Two coils of different phases share each slot of a motor and face each other across a gap that the winding needle needed. Once they are wound, something must insulate one from the other.

1. The gap is 3.5 mm wide, with parallel sides. It runs from radius 59 mm, where the slot's closing strip lies, to radius 76 mm, at the insulated slot bottom.
2. The coils are 132 mm long over their ends, 16 mm more than the core at each end.
3. Supply is 380 V from a drive; the windings are class F.
4. The part goes in from one end of the motor, and must stay put until the varnish dip bonds it.
5. Twelve slots a motor and 1,500 motors make 18,000 a year.

A single sheet would insulate, but it would stand loose in a 3.5 mm gap until the varnish set. A strip folded double fills the gap: its two legs lie against the two coils, and the spring in the fold keeps them there.

The material is 0.5 mm class F polyester laminate, so two layers, 1 mm in all, stand between the phases. It is cut on a steel-rule die and folded hot over a form.

Folded, it is 3.5 mm wide at the fold and 17 mm high, the full distance from closing strip to slot bottom. The round fold points outward to the slot bottom, and the open edges stand on the strip. Parallel legs, 3.5 mm wide over all, would only touch the coils, with no spring to hold them until the dip. So the form is tapered, and the free legs stand 5.5 mm wide over their open edges. They are pinched together as the strip slides in, and the gap keeps each leg pressed in by 1 mm. Its length is 132 mm, because the coils also face each other beyond the core; a strip only as long as the core would leave 16 mm bare at each end.

CAD program (CadQuery, mm):

```python
"""Phase separator. A folded strip that stands on the wedge and lies against both coils of its slot; its fold, on the origin, points to +x."""

import cadquery as cq

SHEET, SHEETS = 0.5, 200  # in stator and rotor
STACK_L = SHEET * SHEETS
TOOTH_TIP = 57.5
SLOT_BOTTOM = 76.5
SLOT_MOUTH = 3.5
LINER_T = 0.5
LINER_OUT = 4
WEDGE_T = 1
CAP_SADDLE_R = 2
CAP_SADDLE = LINER_OUT + CAP_SADDLE_R
COIL_END = CAP_SADDLE + 10
NEEDLE_LANE = SLOT_MOUTH  # between the two coils of a slot; once they are wound, the phase separator fills it
COIL_L = STACK_L + 2 * COIL_END
SEPARATOR_H = SLOT_BOTTOM - TOOTH_TIP - 2 * LINER_T - WEDGE_T
SEPARATOR_FREE_W = NEEDLE_LANE + 2  # over its open edges, as folded; the lane presses each leg in by 1, and that holds it until the dip

fold, edge = NEEDLE_LANE / 2, SEPARATOR_FREE_W / 2

separator = (
    cq.Workplane("XY")
    .moveTo(-fold, fold)
    .threePointArc((0, 0), (-fold, -fold))
    .lineTo(-SEPARATOR_H, -edge)
    .lineTo(-SEPARATOR_H, LINER_T - edge)
    .lineTo(-fold, LINER_T - fold)
    .threePointArc((-LINER_T, 0), (-fold, fold - LINER_T))
    .lineTo(-SEPARATOR_H, edge - LINER_T)
    .lineTo(-SEPARATOR_H, edge)
    .close()
    .extrude(COIL_L / 2, both=True)
)

result = separator
```
